Slack signal leads, 1 mm thick, lie round the turning end of a motor's shaft. This guard keeps them off it. Origin on the shaft's axis; z = 0 is the mounting face, z toward the shaft's end.
- Mounting: two M3 threads on a 64 mm circle, 18° to each side of x.
- A fixed resolver, 47 mm across, rises round the shaft to z = 10. No lead may slip in between it and the guard.
- Turning parts above it: a tab washer 28 mm across from z = 10, a lock nut of 25 mm up to z = 16, and the shaft's end, 15 mm across, at z = 18.
- The cover's end wall is at z = 21.5.
- It must not chafe the leads, and must not rattle loose under vibration.
- One per motor, 12,000 a year.

A round cup answers this: a roof over the shaft's end, a wall round the turning parts, a flat rim over the resolver's face, and on one side the web that carries it. It is deep-drawn from 1 mm DC01, trimmed, deburred, folded in two bends and zinc plated. The cup is only a quarter as deep as it is wide, so one draw makes it; its rim is then struck flat.

The height is tight. The roof's top at z = 20 stays 1.5 mm under the cover, and its underside at 19 clears the shaft by 1 mm. The rim, 45 mm across, has its underside at 10.5, half a millimetre above the resolver all round, too little for a 1 mm lead. A square hood with folded skirts is plainer, but its corners stay open by about 3 mm, and by 5 mm beside the web, where the side skirts' ends hang outside the round resolver: a loop of lead can slip in there and reach the turning nut. The cup's inner wall, 18 mm from the axis, leaves 4 mm to the washer's tips.

On the web's side a tongue of the rim, 32 mm wide, runs out to the web and bends down into it at z = 11.5. The web goes down beside the resolver, 0.5 mm off its side, to a foot 32 mm wide with two 3.4 mm holes. The foot's free corners, and those where the tongue leaves the rim, are rounded to 2 mm, and all edges are deburred for the leads' sake.

CAD program (FreeCAD, mm):

```python
"""Cable guard."""

import math
import FreeCAD as App
import Part
from FreeCAD import Vector

CLEARANCE = {3: 3.4, 4: 4.5, 6: 6.6}
RESOLVER = (17, 52, 20)
RESOLVER_STEP = 10
POST_CIRCLE = 64
POST_SPREAD = 18
GUARD_THICK, GUARD_WIDE, GUARD_CORNER = 1, 32, 2
GUARD_WEB, GUARD_HIGH, GUARD_FOOT = 25, 20, 35
CUP_D, CUP_RIM_D, CUP_GAP = 36, 45, 0.5  # the rim of the cup round the lock nut lies closer to the resolver's stator than a lead is thick
CUP_NOSE, CUP_BEND = 4, 2  # radii of the draw, under the roof's edge and on top of the rim
CUP_RIM_AT = RESOLVER[2] - RESOLVER_STEP + CUP_GAP


def polar(radius, angle):
    return radius * math.cos(math.radians(angle)), radius * math.sin(math.radians(angle))


def profile(*corners):
    """Face in the XZ plane from square corners (x, z, radius), sharp where the radius is 0."""
    points = [Vector(x, 0, z) for x, z, radius in corners]
    edges = []
    last = points[-1]  # the last corner is a sharp one
    for i, point in enumerate(points):
        radius = corners[i][2]
        back = (points[i - 1] - point).normalize()
        ahead = (points[(i + 1) % len(points)] - point).normalize()
        start, stop = point + back * radius, point + ahead * radius
        edges.append(Part.LineSegment(last, start).toShape())
        if radius:
            middle = point + (back + ahead) * (radius * (1 - math.sqrt(0.5)))
            edges.append(Part.Arc(start, middle, stop).toShape())
        last = stop
    return Part.Face(Part.Wire(edges))


POST_PAIR = [polar(POST_CIRCLE / 2, s * POST_SPREAD) for s in (-1, 1)]

t, web, high, r, rim, end = GUARD_THICK, GUARD_WEB, GUARD_HIGH, CUP_D / 2, CUP_RIM_D / 2, CUP_RIM_AT

# foot, web and the rim's tongue, which ends in the flat of the rim
sketch = profile(
    (GUARD_FOOT, 0, 0), (GUARD_FOOT, t, 0), (web, t, t), (web, end + t, 2 * t),
    (0, end + t, 0), (0, end, 0), (web - t, end, t), (web - t, 0, 2 * t),
    (GUARD_FOOT - t, 0, 0),
)
part = sketch.translated(Vector(0, -GUARD_WIDE / 2, 0)).extrude(Vector(0, GUARD_WIDE, 0))
part = part.cut(Part.makeCylinder(rim - t, high))

# drawn cup with its rim
cup = profile(
    (0, high - t, 0), (r, high - t, CUP_NOSE), (r, end, CUP_BEND + t), (rim, end, 0),
    (rim, end + t, 0), (r + t, end + t, CUP_BEND), (r + t, high, CUP_NOSE + t), (0, high, 0),
)
part = part.fuse(cup.revolve(Vector(0, 0, 0), Vector(0, 0, 1), 360)).removeSplitter()

# corners where the tongue leaves the rim, and the foot's
notches = [Vector(math.sqrt(rim**2 - (GUARD_WIDE / 2) ** 2), s * GUARD_WIDE / 2, end + t / 2) for s in (-1, 1)]
foot_corners = [Vector(GUARD_FOOT, s * GUARD_WIDE / 2, t / 2) for s in (-1, 1)]
corner_edges = [
    min(part.Edges, key=lambda e: e.CenterOfMass.distanceToPoint(corner))
    for corner in notches + foot_corners
]
part = part.makeFillet(GUARD_CORNER, corner_edges)

for x, y in POST_PAIR:
    part = part.cut(Part.makeCylinder(CLEARANCE[3] / 2, 2 * t, Vector(x, y, -t / 2)))

result = part.removeSplitter()
Part.show(result)
```
